A library robot of 55 kg stands on four small support wheels. Each runs between two of these brackets under the steel bottom plate.

- Plate underside: 32.5 mm above the wheel's axle, which is 37.5 mm above the floor.
- Wheel: 75 mm diameter, 32 wide, on a sleeve 35 long with 16 mm end flanges. An M8 bolt clamps the sleeve between the two brackets.
- The wheel's top enters a plate slot, 36 across and 46 along the direction of travel.
- The plate has two M5 threads for each bracket, 30 mm apart and centred on the axle, 16 mm outward from the sleeve's end.
- Load: 135 N upward, when one pair carries the whole robot, with 80 N fore and aft when a wheel catches a sill.
- Keep 20 mm clear of the floor.
- Indoor floors, wet cleaning.
- 1,600 a year.

Two flat faces at right angles, one for the plate and one for the sleeve, make this a laser-cut and bent piece. I take 3.04 mm DC01 steel, zinc plated against wet floors.

The upright face stands at the sleeve's end, which leaves 1.5 mm beside the wheel. The foot turns outward, 24 mm from that face, so both screws can be reached beside the wheel. It is 46 mm wide. The inner bend radius equals the thickness.

The fore-and-aft load lies in the plane of the upright: 80 N × 32.5 mm on a section 3.04 × 46 gives about 2.4 MPa. Even if the foot took the upward load in bending, it would see about 30 MPa.

Below, the upright tapers to a nose 11 mm under the axle, 26.5 mm above the floor. That leaves 6.8 mm of steel under the 8.4 mm bolt hole. The screw holes are 5.5 mm, so the pair can settle square on the sleeve before it is tightened.

The part in build123d (millimetres):

```python
"""Wheel bracket."""

from build123d import *

OMNI_D = 75
OMNI_BOLT = 8
BRACKET_T, BRACKET_W, BRACKET_FOOT, BRACKET_NOSE, BRACKET_HOLES = 3.04, 46, 24, 11, [(-15, 16), (15, 16)]
PLATE_Z = 70
CLEAR = {3: 3.4, 4: 4.5, 5: 5.5, 6: 6.6, 8: 8.4}  # clearance holes by thread size


def over(z, points):
    return [Pos(x, y, z) for x, y in points]


def bent_section(plane, points, thickness):
    """The section of a bent strip that lies to the left of the points; its inner radius is one thickness."""
    points = [Vector(p) for p in points]
    left = [Vector(0, 0, 1).cross(b - a).normalized() for a, b in zip(points, points[1:])]
    shifts = [left[0], *((a + b) / (1 + a.dot(b)) for a, b in zip(left, left[1:])), left[-1]]
    other = [p + s * thickness for p, s in zip(points, shifts)]
    with BuildSketch(plane) as section:
        add(Face(Wire.make_polygon([*points, *other[::-1]])))
        for k, (a, b) in enumerate(zip(left, left[1:]), 1):
            outside, inside = (points[k], other[k]) if a.cross(b).Z > 0 else (other[k], points[k])
            fillet(section.vertices().sort_by_distance(outside)[0], 2 * thickness)
            fillet(section.vertices().sort_by_distance(inside)[0], thickness)
    return section.sketch


top, half = PLATE_Z - OMNI_D / 2, BRACKET_W / 2
with BuildPart() as bracket:
    extrude(bent_section(Plane.YZ, [(BRACKET_FOOT, top), (0, top), (0, -BRACKET_NOSE)], BRACKET_T), half, both=True)
    with BuildSketch(Plane.XZ) as side:
        edge = [(BRACKET_NOSE, -BRACKET_NOSE), (half, top - 4 * BRACKET_T), (half, top)]
        Polygon(*edge, *((-x, z) for x, z in edge[::-1]), align=None)
        fillet(side.vertices().group_by(Axis.Y)[0], 6)
        Circle(CLEAR[OMNI_BOLT] / 2, mode=Mode.SUBTRACT)
    extrude(amount=BRACKET_FOOT, both=True, mode=Mode.INTERSECT)
    with Locations(*over(top, BRACKET_HOLES)):
        Cylinder(CLEAR[5] / 2, 10, mode=Mode.SUBTRACT)

result = bracket.part
```
